- Fixed under a door, it slides in a slotted stay and takes the blow when the door reaches its stop.
- Datum: underside of the door's bottom rail, measured downward.
- Above the datum: a 3 mm aluminium wall with an 8.5 mm hole, then a 16 mm block tapped M8.
- The rail is 40 mm wide.
- Stay: 4 mm stainless strip, from 9.3 to 13.3 mm below the datum, with a slot 10.4 mm wide. It must not drop off, but must come off for service.
- Load: 100 N at the handle, 891 mm from the pivot, while the stay pulls 75 mm from it. This gives about 1,190 N sideways.
- Free height: 27 mm, above a wet trough.
- 400 a year.

The pull acts 11.3 mm below the rail, a moment of 13.4 N m. Taken by the M8 thread alone, with its 6.5 mm root, that would be about 500 MPa. So I put a broad shoulder against the rail: a hexagon 24 mm across flats and 8.8 mm thick, which carries the moment as pressure on its edge and takes the spanner too.

Below it a 10 mm neck runs in the slot. The pull acts 2.5 mm from its root, which gives 30 MPa. An 8 mm groove holds a clip and leaves the 4 mm strip 5 mm of room.

The M8 shank is 18 mm long, through the wall and 15 mm into the block.

I turn it from hexagon bar. 17-4PH resists the wet and is harder than common stainless strip, which lowers the risk of galling in the slot.

The part in OpenSCAD (millimetres):

```openscad
// Stay screw.

$fn = 96;

// the door's screw: across, and how far from its seat
STAY_HEX = [24, 8.8];
STAY_NECK = [10, 16.5];
STAY_GROOVE = [8, 13.8, 14.85];
STAY_SHANK = [8, 18];

SHANK_CHAMFER = 0.8;
NECK_CHAMFER = 0.5;


module prism(sides, across_flats, z0, z1) {
    translate([0, 0, z0])
        cylinder(r = across_flats / 2 / cos(180 / sides), h = z1 - z0, $fn = sides);
}


// shank and neck in one turned piece, stepped inside the hex
module spindle() {
    shank = STAY_SHANK[0] / 2;
    neck = STAY_NECK[0] / 2;
    groove = STAY_GROOVE[0] / 2;

    rotate_extrude()
        polygon([
            [0, -STAY_SHANK[1]],
            [shank - SHANK_CHAMFER, -STAY_SHANK[1]],
            [shank, -STAY_SHANK[1] + SHANK_CHAMFER],
            [shank, STAY_HEX[1] / 2],
            [neck, STAY_HEX[1] / 2],
            // DIN 6799 clip
            [neck, STAY_GROOVE[1]],
            [groove, STAY_GROOVE[1]],
            [groove, STAY_GROOVE[2]],
            [neck, STAY_GROOVE[2]],
            [neck, STAY_NECK[1] - NECK_CHAMFER],
            [neck - NECK_CHAMFER, STAY_NECK[1]],
            [0, STAY_NECK[1]]
        ]);
}


union() {
    spindle();
    prism(6, STAY_HEX[0], 0, STAY_HEX[1]);
}
```
